On each side of a pallet truck, a lug carries the outer end of the hinge of a fold-down rider's platform. Measure y back from the chassis front and z from the floor: the front plate's rear face is at y = 8, free from z = 32 to 261, and the 19.75 mm hinge pin runs across at y = 44.2, z = 150.5, pulling up with as much as 7 kN. The lug also holds a gas spring's M8 ball stud at y = 84, z = 345 (350 N, acting 12 mm beside the lug), two M12 x 1 sensors (right side only) at y = 66, z = 205 and y = 82, z = 183, and a cover's 30 mm long tab, whose underside is centred at y = 26, z = 287 and falls 9° toward the front; 300 are needed a year.

Four things must keep their places around one hinge, so a single flat plate carries them all and one laser program sets their spacing. It is 10 mm S355, with the hinge bore reamed to 20 mm and the other holes tapped M8 and M12 x 1.

The hinge pull of 7 kN gives 35 MPa of bearing pressure in the bore, and at least 17 mm of metal surrounds it. A foot 100 mm high, from z = 100 to 200, is welded to the front plate.

Above the hinge the plate narrows to a horn, 25 mm wide at the ball stud. The spring acts 17 mm from the plate's middle, which bends the horn at 14 MPa. A nose reaches forward from the horn, with its top edge cut at 9° so that the cover's tab lies flat on it for welding. The plate is flat and has no handed features, so left and right are the same piece; the left one's sensor holes stay empty.

CAD program (CadQuery, mm):

```python
"""Outer platform lug. Its horn carries a gas spring's upper ball, its nose the tab under the hood's ledge.

The plate is drawn lying flat: its x is the brief's y, its y the brief's z, and its thickness runs from z = 0 to 10.
"""

from math import sin, tan

import cadquery as cq

RIGHT = (1, 0, 0)

SKIRT_T = 8
LUG_T = 10
HOOD_T = 4
HOOD_LOW = 263
HOOD_LEAN = 3
FRONT = cq.Location((0, 0, HOOD_LOW), RIGHT, 90 - HOOD_LEAN)  # the hood's face: x across, y up along it, z outward
RECESS_SPAN = (30, 452)
RECESS_DRAFT = 12
TAB_W = 30
TAB_T = 6
HOOD_LEDGE = FRONT * cq.Location((0, RECESS_SPAN[0], 0), RIGHT, RECESS_DRAFT)
DECK_PIVOT = (-110, -50)  # up the face, outward
_, DECK_Y, DECK_Z = (FRONT * cq.Location((0, *DECK_PIVOT))).toTuple()[0]
STRUT_EYE_R = 12
STRUT_HEAD = (84, 345)
DECK_SENSORS = [(66, 205), (82, 183)]  # the folded arm, the ridden platform's lever


def outline(points):
    """A polygon; a third number rounds that corner. The first corner stays sharp."""
    corners = [cq.Vector(*p[:2]) for p in points]
    sketch = cq.Workplane("XY").moveTo(*points[0][:2])
    for k in range(1, len(points)):
        c = corners[k]
        if len(points[k]) == 2:
            sketch = sketch.lineTo(c.x, c.y)
            continue
        r = points[k][2]
        a = (corners[k - 1] - c).normalized()
        b = (corners[(k + 1) % len(corners)] - c).normalized()
        half = a.getAngle(b) / 2
        start = c + a * (r / tan(half))
        middle = c + (a + b).normalized() * (r / sin(half) - r)
        end = c + b * (r / tan(half))
        sketch = sketch.lineTo(start.x, start.y).threePointArc((middle.x, middle.y), (end.x, end.y))
    return sketch.close()


(y, z), r = STRUT_HEAD, STRUT_EYE_R
root, tip = [
    (HOOD_LEDGE * cq.Location((0, -HOOD_T - TAB_T, along - 23))).toTuple()[0][1:]
    for along in (-40, TAB_W / 2)
]

result = (
    outline(
        [
            (SKIRT_T, DECK_Z - 50),
            (DECK_Y + 24, DECK_Z - 18, 18),
            (y + 18, DECK_Z + 18, 18),
            (y + r, z - 90, 20),
            (y + r, z + r, 10),
            (y - r, z + r, 10),
            (*root, 10),
            tip,
            (tip[0], tip[1] - 10, 3),
            (DECK_Y + 4, tip[1] - 20, 10),
            (DECK_Y + 4, DECK_Z + 75, 20),
            (SKIRT_T, DECK_Z + 50),
        ]
    )
    .extrude(LUG_T)
    .faces(">Z")
    .workplane(origin=(0, 0, 0))
    .pushPoints([(DECK_Y, DECK_Z)])
    .hole(20)
    .pushPoints([STRUT_HEAD])
    .hole(8)
    .pushPoints(DECK_SENSORS)
    .hole(12)
)
```
